- Job: the moving half of hair scissors, swung by the thumb, at least 90 degrees open for cleaning.
- All positions from the pivot axis, with the shear plane at z = 0, blade toward -x, edge toward +y, outer face +z.
- Turns on a hard journal, 3.97 mm, that is round from z = 0.2 upward.
- A 7 mm washer, 0.4 mm thick, bears at z = 2.1 under a 6.8 mm screw head; clamp up to 28 N.
- The other blade is 63.8 mm long; shut, its tip edge is at y = -0.4. It bears here 11 to 13.7 mm behind the pivot.
- Thumb liner: 21.6 x 16.4 mm opening, centre (52.3, 21.2), long axis at 18 degrees. It grips a ring 4.6 mm thick, whose crowned bore is 23.3 x 18.1 mm at mid-thickness.
- Stop holder: M2.5 stud, 3 mm long, pointing +y from a seat at (61.4, 7.1).
- Loads: 20 N at the ring, 56 N of hair 20 mm ahead of the pivot, 18 N on the stop.
- Wet hair, daily oil. Yearly need: 5,000.

The joint decides this part. Hair and thumb together put 56 + 20 = 76 N on the journal. A ground 4 mm H7 bore leaves 0.03 mm of nominal play. Below a 7.2 mm recess for washer and head, and after the inner face is hollowed, 1.9 mm of bore remains: 76 / (1.9 × 3.97) = 10 MPa, which suits hard steel in oil.

I forge the half in 420 stainless and harden the blade and pivot, leaving the shank soft enough to bend for tip adjustment. Forging forms the thick ring and the thin blade in one piece.

The blade goes from 2.5 mm thick at the heel to 0.9 mm at the tip. Its bowed, hollow inner face keeps contact to the ride and the edge.

A short horn on the ring carries the stop. It is milled flat at y = 7.1, tapped 4 mm deep and drilled to 5.4 mm, so the tap has room below the thread. A countersink lets the holder's shoulder sit on the flat.

CAD program (FreeCAD, mm):

```python
"""Thumb half."""

import math
import FreeCAD as App
import Part
from FreeCAD import Vector

PAD_T = 3.2  # thickness at the pivot
HANDLE_T = 4.6  # shanks and rings, centred on the shear plane
THINNING = (17, 31, 60)  # the pad runs down into the shank: from, to, blend radius
SWELL = (19, 27, 20)  # the shank swells across the shear plane: from, to, blend radius
DRAFT, EDGE_R, FACE_STOCK = 5, 1.1, 1.2  # as forged
PAD_Y = 5  # half the width at the pivot
SHOULDER_FOOT, SHOULDER_TOP = -9, -7  # slope from the blade up to the pad
RIDE_X = 11  # from here to the groove lies the ride, a flat half moon in the shear plane
RIDE_GROOVE, RIDE_GROOVE_R, RIDE_GROOVE_DEPTH = 17.4, 10, 0.7  # run-out about the pivot; it keeps the shanks apart in the crotch
THUMB_OUTLINE = [
    (-12, -PAD_Y, 1.6), (13.1, -PAD_Y, 6),  # pad
    (18.1, -1.3, 19.5), (39.7, 13.2, 11), (47.3, 10.2, 12.5),  # under the shank
    (58.1, 9.6, 3), (59.8, 6, 1.6), (63.2, 6, 1.6), (64.6, 9, 6),  # horn
    (66, 20.8, 21.5), (64.2, 29.4, 9), (42.7, 37.6, 15.5),  # ring
    (37.3, 15.4, 13), (28.4, 8.8, 43.5), (18.7, PAD_Y, 9.5),  # over the shank
    (-4.6, PAD_Y, 1.6), (-6.4, 2.3, 1.2), (-12, 2.3, 1.6)]
THUMB_RING = ((52.3, 21.2), 18, (10.8, 8.2))
INSERT_WALL, CROWN_R = 0.85, 8  # the bore is crowned, and holds the insert
RING_CROWN = CROWN_R - math.sqrt(CROWN_R**2 - (HANDLE_T / 2) ** 2)
TIP, HEEL = -63.8, -7
THUMB_BLADE = ((0.3, 1.6, 2.1), (-1, -3.6, -4.8), -1.2)
BLADE_T = (0.9, 2, 2.5)
TIP_R = 0.8
WEDGE, BEVEL_H = 50, 0.45  # honed bevel under the convex face
BEVEL_RUN = BEVEL_H / math.tan(math.radians(WEDGE))
LAND, PAD_LAND, HOLLOW_R = 0.4, 0.7, 50  # the inner face is hollow between its lands, from the tip through the pivot to the ride
SET = 0.6  # from its heel each blade is an arc, whose tip stands this far past the plane of its pad
BORE_D = 4
RECESS_D, RECESS_DEPTH = 7.2, 1.1
STUD_D = 2.5
STUD_PITCH = 0.45
MOUTH_D, MOUTH_ANGLE = 3, 90  # the tapped hole's countersink clears the round under the stud's shoulder, so that the holder seats
HORN_X, HORN_SEAT = 61.4, 7.1
HORN_TAP, HORN_DRILL = 4, 5.4


def along_blade(values, x):
    """A size at x, on the even curve through its values at tip, middle and heel."""
    tip, middle, heel = values
    u = (x - TIP) / (HEEL - TIP)
    return tip + (heel - tip) * u + (2 * middle - tip - heel) * 2 * u * (1 - u)


def bow(x):
    """Height of the lands at x: they rise from the ride along the pad, and curve back to the shear plane at the tip."""
    return SET * (max(0, RIDE_X - x) / (RIDE_X - TIP) - (max(0, HEEL - x) / (HEEL - TIP)) ** 2)


def rounded_polygon(up, corners):
    """Closed outline through corners (x, y, radius), with y along up; radius 0 leaves a corner sharp."""
    points = [Vector(x, 0, 0) + up * y for x, y, r in corners]
    rounds = []
    for i, corner in enumerate(points):
        r = corners[i][2]
        back = (points[i - 1] - corner).normalize()
        ahead = (points[(i + 1) % len(points)] - corner).normalize()
        half_angle = back.getAngle(ahead) / 2
        run = r / math.tan(half_angle)
        middle = corner + (back + ahead).normalize() * (r / math.sin(half_angle) - r)
        rounds.append((corner + back * run, middle, corner + ahead * run))
    edges = []
    for i, (start, middle, end) in enumerate(rounds):
        if corners[i][2]:
            edges.append(Part.Arc(start, middle, end).toShape())
        edges.append(Part.LineSegment(end, rounds[(i + 1) % len(rounds)][0]).toShape())
    return Part.Wire(edges)


def inset_corners(corners, inset):
    """Corners of a counter-clockwise outline moved inwards, with its rounds about the same centres."""
    points = [Vector(x, y, 0) for x, y, r in corners]
    moved = []
    for i, corner in enumerate(points):
        back = (points[i - 1] - corner).normalize()
        ahead = (points[(i + 1) % len(points)] - corner).normalize()
        turn = ahead.cross(back).z  # negative at a hollow corner
        p = corner + (back + ahead) * (inset / turn)
        moved.append((p.x, p.y, corners[i][2] - math.copysign(inset, turn)))
    return moved


def forged_handle(outline, ring):
    """Pad, shank and ring, drafted from the shear plane, with rounded edges and a crowned bore."""
    rim = HANDLE_T / 2
    sections = []
    for z in (-PAD_T - 1, 0, PAD_T + 1):
        corners = inset_corners(outline, abs(z) * math.tan(math.radians(DRAFT)))
        sections.append(rounded_polygon(Vector(0, 1, 0), corners).translated(Vector(0, 0, z)))
    handle = Part.makeLoft(sections, True, True)
    side = rounded_polygon(Vector(0, 0, 1), [
        (-20, PAD_T, 0), (-20, -FACE_STOCK, 0),
        (SWELL[0], -FACE_STOCK, SWELL[2]), (SWELL[1], -rim, SWELL[2]), (90, -rim, 0),
        (90, rim, 0), (THINNING[1], rim, THINNING[2]), (THINNING[0], PAD_T, THINNING[2])])
    side = Part.Face(side.translated(Vector(0, -50, 0))).extrude(Vector(0, 100, 0))
    handle = handle.common(side)
    edges = []
    for face in handle.Faces:
        u0, u1, v0, v1 = face.ParameterRange
        if abs(face.normalAt((u0 + u1) / 2, (v0 + v1) / 2).z) < 0.5:
            edges += [e for e in face.Edges if all(abs(v.Z) > 1 for v in e.Vertexes)]
    handle = handle.makeFillet(EDGE_R, edges)
    sections = []
    for z in (-rim - 0.2, 0, rim + 0.2):
        wall = INSERT_WALL + RING_CROWN * (z / rim) ** 2
        ellipse = Part.Ellipse(Vector(0, 0, z), ring[2][0] + wall, ring[2][1] + wall)
        sections.append(Part.Wire(ellipse.toShape()))
    bore = Part.makeLoft(sections, True, False, False, 8)
    bore = bore.rotated(Vector(0, 0, 0), Vector(0, 0, 1), ring[1]).translated(Vector(*ring[0], 0))
    return handle.cut(bore)


def blade_curves(blade, x):
    """Control points across the blade at x: the convex face from bevel to crest, and the round of the back."""
    edge, back, t = (along_blade(v, x) for v in (*blade[:2], BLADE_T))
    bevel, crest, top = edge - BEVEL_RUN, back + 0.2 * (edge - back), bow(x) + t
    return ([Vector(x, bevel, bow(x) + BEVEL_H), Vector(x, crest + 0.3 * (bevel - crest), top), Vector(x, crest, top)],
            [Vector(x, crest, top), Vector(x, back, top), Vector(x, back, top - 0.4 * t)])


def convex_blade(blade):
    """Bevel, convex face and rounded back; it reaches below the shear plane."""
    sections = []
    for k in range(5):
        x = TIP + (HEEL - TIP) * k / 4
        (face, back), low = blade_curves(blade, x), bow(x) - BEVEL_H
        edges = []
        for poles in (face, back):
            curve = Part.BezierCurve()
            curve.setPoles(poles)
            edges.append(curve.toShape())
        edges += Part.makePolygon([
            back[2], Vector(x, back[2].y, low), Vector(x, face[0].y + 2 * BEVEL_RUN, low), face[0]]).Edges
        sections.append(Part.Wire(edges))
    body = Part.makeLoft(sections, True, False, False, 8)
    tip_y = blade[1][0] - 0.1
    corner = Part.makeBox(2 * TIP_R, 2 * TIP_R, PAD_T, Vector(TIP - TIP_R, tip_y - TIP_R, -1))
    tip_round = Part.makeCylinder(TIP_R, PAD_T, Vector(TIP + TIP_R, tip_y + TIP_R, -1))
    return body.cut(corner.cut(tip_round))


def hollow_widths(blade):
    """x and half width of the hollow, which leaves a land along the edge and on both sides of the pad."""
    return [*[(x, along_blade(blade[0], x) - LAND - blade[2]) for x in (TIP - 1, -56, -47, -38, -29, -20, SHOULDER_FOOT)],
            *[(x, PAD_Y - PAD_LAND + blade[2]) for x in (0, 6)]]


def curved_face(points, corners):
    """Flat face bounded by a smooth curve through points, and closed by straight lines through corners."""
    curve = Part.BSplineCurve()
    curve.interpolate(points)
    lines = Part.makePolygon([points[-1], *corners, points[0]])
    return Part.Face(Part.Wire([curve.toShape(), *lines.Edges]))


def plain_half(outline, ring, blade):
    """Handle and blade in one, with shoulder, bowed inner face, ride and hollow."""
    run = SHOULDER_TOP - SHOULDER_FOOT
    profile = [(SHOULDER_FOOT - run, -PAD_T), (SHOULDER_TOP + run, 2 * PAD_T), (-20, 2 * PAD_T), (-20, -PAD_T)]
    shoulder = Part.makePolygon([Vector(x, -10, z) for x, z in [*profile, profile[0]]])
    shoulder = Part.Face(shoulder).extrude(Vector(0, 20, 0))
    inner = curved_face(
        [Vector(x, -10, bow(x)) for x in (TIP - 1, (TIP + HEEL) / 2, HEEL)],
        [Vector(RIDE_X, -10, 0), Vector(RIDE_GROOVE, -10, 0),
         Vector(RIDE_GROOVE, -10, -PAD_T), Vector(TIP - 1, -10, -PAD_T)],
    ).extrude(Vector(0, 20, 0))
    groove = Part.Circle(Vector(RIDE_GROOVE, 0, RIDE_GROOVE_DEPTH - RIDE_GROOVE_R), Vector(0, 1, 0), RIDE_GROOVE_R)
    groove = (
        Part.Face(Part.Wire(groove.toShape()))
        .revolve(Vector(0, 0, 0), Vector(0, 0, 1), 100)
        .rotated(Vector(0, 0, 0), Vector(0, 0, 1), -50)
    )
    y = blade[2]
    centre = Vector(0, y, -HOLLOW_R)
    hollow = curved_face(
        [*[Vector(x, y, bow(x) + w**2 / (2 * HOLLOW_R)) for x, w in hollow_widths(blade)], Vector(RIDE_X, y, -0.05)],
        [Vector(RIDE_X, y, -HOLLOW_R), Vector(TIP - 1, y, -HOLLOW_R)],
    )
    hollow = hollow.revolve(centre, Vector(1, 0, 0), 360).rotated(centre, Vector(1, 0, 0), 180)
    return (
        forged_handle(outline, ring)
        .cut(shoulder)
        .fuse(convex_blade(blade))
        .removeSplitter()
        .cut(inner)
        .cut(groove)
        .cut(hollow)
    )


body = plain_half(THUMB_OUTLINE, THUMB_RING, THUMB_BLADE)
half = (
    body.cut(Part.makeCylinder(BORE_D / 2, 2 * PAD_T, Vector(0, 0, -PAD_T)))
    .cut(Part.makeCylinder(RECESS_D / 2, RECESS_DEPTH, Vector(0, 0, PAD_T - RECESS_DEPTH)))
)
bumper_seat = Vector(HORN_X, HORN_SEAT, 0)
into_horn = Vector(0, 1, 0)
mouth_depth = MOUTH_D / 2 / math.tan(math.radians(MOUTH_ANGLE / 2))
half = (
    half.cut(Part.makeBox(10, 3, 10, bumper_seat - Vector(5, 3, 5)))
    .cut(Part.makeCylinder((STUD_D - STUD_PITCH) / 2, HORN_DRILL, bumper_seat, into_horn))
    .cut(Part.makeCylinder(STUD_D / 2, HORN_TAP, bumper_seat, into_horn))
    .cut(Part.makeCone(MOUTH_D / 2, 0, mouth_depth, bumper_seat, into_horn))
)

result = half
Part.show(result)
```
